This gear carries a servo's steering horn on the standard 25-tooth, 5.9 mm spline with an M3 screw, and must stand 1.3 N·m with 65 N sideways on the horn. On its axis, with the lower bearing's underside as zero, two 6 × 10 × 2.5 mm ball bearings start at 0 and 7.3 mm, the lower one on a fixed post inside the gear; the spline is needed from 10.8 to 14.8 mm. A 13-tooth pinion (module 0.4, 20°, shift +0.3) stands 10.6 mm away with teeth at 1.5 to 5.3 mm, and a wheel above it comes within 3.67 mm of the axis; another below, its top at −0.3 mm, comes within 3.79 mm. The case wall is 8.5 mm away; a sensor blade 2.08 mm thick and 3 mm wide lies along X, 0.3 mm off centre toward −Y, and reaches up to 4.8 mm; a 1.5 × 4 mm stop pin at 6 mm radius toward −X must reach 6.8 mm. Yearly need: 3,000.

The centres give 40 teeth, 16.56 mm across with a shift of −0.3, which clears the wall by 0.22 mm. At 1300 / 8 = 163 N a 3.4 mm face bends at about 340 MPa, so wheel and shaft are one piece of case-hardened 16MnCr5, nickel plated. It is turned first, then hobbed.

A 12 mm hub holds the lower bearing's outer ring in a 9.995 mm seat, with 1 mm of wall. Above the wheel the shaft is 6.8 mm, inside the neighbouring wheel's reach, and ends 0.1 mm below the upper inner ring. The 5.99 mm journal lets that ring slip on.

The narrowest section is the 5.2 mm groove where the spline's slotting tool runs out. With the 3 mm screw hole through it, 1.3 N·m gives about 53 MPa in torsion. The groove is 0.5 mm wide, so the spline is slotted, not hobbed: even a 10 mm cutter would run on 1.8 mm, into the upper bearing's journal.

The sensor's socket is 2.0 mm wide, so the split blade springs tight, and lies off centre with it. The stop pin's hole is 2.2 mm deep and ends above the bearing seat.

The part in build123d (millimetres):

```python
"""Output gear. The origin is the middle of the hub's underside, 0.2 mm above the lower bearing's underside.

The _Z sizes count from the underside of the servo's case, where the lower bearing's underside lies at 16.0.
"""

import math
from build123d import *

EDGE = 0.2  # lead-in of the bearing seat
STAGES = [
    (0.3, 9, 44, 0.3, 0.018),
    (0.3, 12, 45, 0.4, 0.018),
    (0.3, 12, 45, 0.4, 0.012),
    (0.4, 13, 40, 0.3, 0.008),
]
PRESSURE_ANGLE = 20
WHEELS = [dict(module=m, teeth=large, shift=-shift, backlash=backlash) for m, small, large, shift, backlash in STAGES]
OUTPUT_Z = 17.6
OUTPUT_FACE = 3.4
TOOTH_EDGE = 0.1  # height of the chamfers under the hub and on top of the journal; the wheel's rim is broken by as much, which the solid leaves out
SPLINE_TEETH, SPLINE_D, SPLINE_ROOT_D, SPLINE_TOP_Z = 25, 5.9, 5.3, 30.8
SPLINE_END_D, SPLINE_EDGE = 5.2, 0.5  # lead-in for the horn
SPLINE_FLANK = (SPLINE_D - SPLINE_ROOT_D) / 2 + 0.05
SPLINE_GROOVE = [(SPLINE_ROOT_D / 2 + abs(y), y) for y in (-SPLINE_FLANK, 0, SPLINE_FLANK)]  # a 90 degree notch
RUN_OUT_Z, RUN_OUT_W, RUN_OUT_D = 26.3, 0.5, 5.2  # groove under the spline; the journal below it leaves a gap of 0.08 all round in the case's 6.15 hole
HORN_D, HORN_MOUTH_D = 3.0, 3.6
HORN_THREAD, HORN_DRILL_D, HORN_DRILL = 5.0, 2.5, 6.5
OUTPUT_HUB_D, OUTPUT_HUB_Z = 12.0, 16.2  # holds the lower bearing below the stop pin's hole
STOP_PIN_D = 1.5
STOP_PIN_R = 6.0
STOP_PIN_SUNK = 2.2
BEARING_BORE = 6.0
BEARING_D = 10.0
BEARING_W = 2.5
JOURNAL_D = BEARING_BORE - 0.01
BEARING_SEAT_D = BEARING_D - 0.005
SHOULDER_D, RING_RELIEF_D, RING_RELIEF = 6.8, 8.8, 0.2
LOWER_BEARING_Z, UPPER_BEARING_Z = 16.0, 23.3
SHAFT_PLAY = 0.1  # between the output gear's shoulder and the upper inner ring
SOCKET_W, SOCKET_L, SOCKET_DEPTH, SOCKET_Y, SOCKET_LEAD_IN = 2.0, 4.4, 2.3, -0.3, 0.3
SOCKET_Z = LOWER_BEARING_Z + BEARING_W + RING_RELIEF


def level(z, origin_z=0.0):
    """The plane at height z above the gear's origin; origin_z stays 0 here."""
    return Plane.XY.offset(z - origin_z)


def tip_d(module, teeth, shift, **_):
    return module * (teeth + 2 + 2 * shift)


def toothed(module, teeth, shift, backlash):
    """Outline of an involute gear, with one tooth on +X."""
    alpha = math.radians(PRESSURE_ANGLE)
    pitch_r = module * teeth / 2
    base_r, root_r = pitch_r * math.cos(alpha), pitch_r - module * (1.25 - shift)
    tip_r = tip_d(module, teeth, shift) / 2
    thickness = module * (math.pi / 2 + 2 * shift * math.tan(alpha)) - backlash

    def half_angle(r):
        roll = math.acos(min(base_r / r, 1))
        return thickness / (2 * pitch_r) + math.tan(alpha) - alpha - math.tan(roll) + roll

    def point(r, angle):
        return r * math.cos(angle), r * math.sin(angle)

    radii = [root_r + (tip_r - root_r) * k / 5 for k in range(6)]
    rising, falling = [point(r, -half_angle(r)) for r in radii], [point(r, half_angle(r)) for r in reversed(radii)]
    step = math.tau / teeth
    with BuildLine(mode=Mode.PRIVATE) as tooth:
        Spline(rising)
        ThreePointArc(rising[-1], point(tip_r, 0), falling[0])
        Spline(falling)
        ThreePointArc(falling[-1], point(root_r, step / 2), point(root_r, step - half_angle(root_r)))
    return Face(Wire([edge.rotate(Axis.Z, 360 * k / teeth) for k in range(teeth) for edge in tooth.edges()]))


def turned(*profile):
    """A half section of (diameter, z) points, ready to revolve about Z."""
    with BuildSketch(Plane.XZ) as section:
        with BuildLine():
            Polyline([(d / 2, z) for d, z in profile], close=True)
        make_face()
    return section.sketch


def socket_outline():
    with BuildSketch() as outline:
        with Locations((0, SOCKET_Y)):
            SlotOverall(SOCKET_L, SOCKET_W)
    return outline.sketch


wheel, socket, shoulder, groove, top = (
    z - OUTPUT_HUB_Z for z in (OUTPUT_Z, SOCKET_Z, UPPER_BEARING_Z - SHAFT_PLAY, RUN_OUT_Z, SPLINE_TOP_Z))
with BuildPart() as gear:
    revolve(turned((0, 0), (OUTPUT_HUB_D - 2 * TOOTH_EDGE, 0), (OUTPUT_HUB_D, TOOTH_EDGE), (OUTPUT_HUB_D, wheel), (SHOULDER_D, wheel),
                   (SHOULDER_D, shoulder), (JOURNAL_D, shoulder), (JOURNAL_D, groove - TOOTH_EDGE), (SPLINE_D, groove),
                   (RUN_OUT_D, groove), (RUN_OUT_D, groove + RUN_OUT_W), (SPLINE_D, groove + RUN_OUT_W),
                   (SPLINE_D, top - SPLINE_EDGE), (SPLINE_END_D, top), (0, top)), Axis.Z)
    with BuildSketch(level(groove + RUN_OUT_W)):
        with PolarLocations(0, SPLINE_TEETH):
            Polygon(*reversed(SPLINE_GROOVE), align=None)
    extrude(amount=top, mode=Mode.SUBTRACT)
    extrude(Pos(0, 0, wheel) * toothed(**WHEELS[3]), OUTPUT_FACE, dir=(0, 0, 1))
    with Locations((0, 0, top)):
        CounterSinkHole(HORN_D / 2, HORN_MOUTH_D / 2, HORN_THREAD, 90)
        Hole(HORN_DRILL_D / 2, HORN_DRILL)

    # Seat of the lower bearing, socket for the potentiometer's blade and hole for the stop pin
    seat = socket - RING_RELIEF
    revolve(turned((0, 0), (BEARING_SEAT_D + 2 * EDGE, 0), (BEARING_SEAT_D, EDGE), (BEARING_SEAT_D, seat), (RING_RELIEF_D, seat),
                   (RING_RELIEF_D, socket), (0, socket)), Axis.Z, mode=Mode.SUBTRACT)
    with BuildSketch(level(socket)):
        add(socket_outline())
    extrude(amount=SOCKET_DEPTH, mode=Mode.SUBTRACT)
    chamfer(gear.faces().filter_by(Plane.XY).sort_by_distance((0, SOCKET_L / 2, socket))[0].inner_wires()[0].edges(), SOCKET_LEAD_IN)
    with Locations((-STOP_PIN_R, 0, wheel + OUTPUT_FACE)):
        Hole(STOP_PIN_D / 2, STOP_PIN_SUNK)

result = gear.part
```
